The upper ends of an ironing board's moving legs travel along two rails under the top. A slide at each side joins leg axle, rail and cross sleeve. Datum: the axle's centre, at the sleeve's end; outward is toward the leg.

- Take the 8 mm axle, which turns in it.
- Fit over the end of a sleeve 15 mm wide (along the rail) and 20 mm high, centred on the axle.
- Run on the flange of a painted steel rail, 0.8 mm thick, its underside 13 mm above the axle. The flange's edge is 0.8 mm inward of the datum, and the rail's web 14.4 mm inward.
- Keep the leg, whose face is 7.7 mm outward, from rubbing on the rail.
- Carry 200 N from the rail and 325 N along it between sleeve and axle.
- Hold on when the board is lifted by its top.
- Travel 380 mm, dry, in steam. 200,000 a year.

It slides on painted steel without grease, so I mould it in acetal. Everything is built on one 2.6 mm web at the sleeve's end.

Inward, a socket 16 mm deep takes the sleeve with 0.3 mm of play each side. Above it a shoe 36 mm long runs under the flange, which at 200 N means well under 1 MPa. A lip over the flange, 8 mm deep and so clear of the rail's web, carries the legs when the top is lifted. The gap between shoe and lip is 1.6 mm, twice the flange's thickness, to allow for paint and waviness.

Outward, a boss 7.5 mm long ends 0.2 mm from the leg and spaces it off. Its 8.4 mm bore takes the axle. The two loads together make 382 N: 382 N / (8 × 7.5 mm) = 6.4 MPa.

All features lie along the axle's direction, so a plain two-part mould opens that way, parted at the web's inner face. One shape serves both sides.

CAD program (CadQuery, mm):

```python
"""Slide. A socket over the sleeve's end, with the axle's bearing. The rail's flange runs between shoe and lip."""

import cadquery as cq

LEG_W = 15
LEG_X = 165
AXLE_Z = -37
AXLE_HOLE = 8.4
WASHER_T, PLAY = 1.6, 0.2
CRANK = LEG_W + WASHER_T + 2 * PLAY
HEEL_TOP_X = LEG_X - 2 * CRANK
RAIL_X = 101
RAIL_Z = -24
RAIL_FLANGE = 14
BOX_R = 2
SLIDE_L, SLIDE_WALL, SLIDE_GAP, SLIDE_LIP, SLIDE_SHOE, SLIDE_PLAY = 36, 2.6, 1.6, 8, 16, 0.8
SLEEVE_W, SLEEVE_H, SLEEVE_PLAY = 15, 20, 0.3
SLIDE_X = RAIL_X + RAIL_FLANGE + SLIDE_PLAY
DRAFT = 1

shoe, side, floor = RAIL_Z - AXLE_Z, SLEEVE_W / 2 + SLEEVE_PLAY + SLIDE_WALL, -SLEEVE_H / 2 - SLEEVE_PLAY - SLIDE_WALL
under, lip = shoe - SLIDE_WALL, shoe + SLIDE_GAP + SLIDE_WALL
bearing = HEEL_TOP_X - LEG_W / 2 - PLAY - SLIDE_X

# Faces -X, with Z up
back = cq.Plane(origin=(0, 0, 0), xDir=(0, -1, 0), normal=(-1, 0, 0))

plate = (
    cq.Workplane("YZ")
    .polyline([(-side, floor), (side, floor), (SLIDE_L / 2, under), (SLIDE_L / 2, lip), (-SLIDE_L / 2, lip), (-SLIDE_L / 2, under)])
    .close()
    .extrude(SLIDE_WALL)
)
shoe_plate = (
    cq.Workplane(back)
    .center(0, shoe - SLIDE_WALL / 2)
    .rect(SLIDE_L, SLIDE_WALL)
    .extrude(SLIDE_SHOE, taper=DRAFT / 2)
)
socket = (
    cq.Workplane(back)
    .center(0, (floor + shoe) / 2)
    .rect(2 * side, shoe - floor)
    .extrude(SLIDE_SHOE, taper=DRAFT / 2)
)
# The cavity widens towards its mouth
cavity = (
    cq.Workplane(back)
    .placeSketch(
        cq.Sketch()
        .rect(SLEEVE_W + 2 * SLEEVE_PLAY, SLEEVE_H + 2 * SLEEVE_PLAY)
        .vertices()
        .fillet(BOX_R)
    )
    .extrude(SLIDE_SHOE, taper=-DRAFT / 2)
)
lip_plate = (
    cq.Workplane(back)
    .center(0, lip - SLIDE_WALL / 2)
    .rect(SLIDE_L, SLIDE_WALL)
    .extrude(SLIDE_LIP, taper=DRAFT / 2)
)
boss = cq.Workplane("YZ").circle(AXLE_HOLE / 2 + SLIDE_WALL).extrude(bearing, taper=DRAFT)
axle_hole = cq.Workplane("YZ").circle(AXLE_HOLE / 2).extrude(bearing)

result = (
    socket.union(shoe_plate)
    .cut(cavity)
    .union(plate)
    .union(lip_plate)
    .union(boss)
    .cut(axle_hole)
)
```
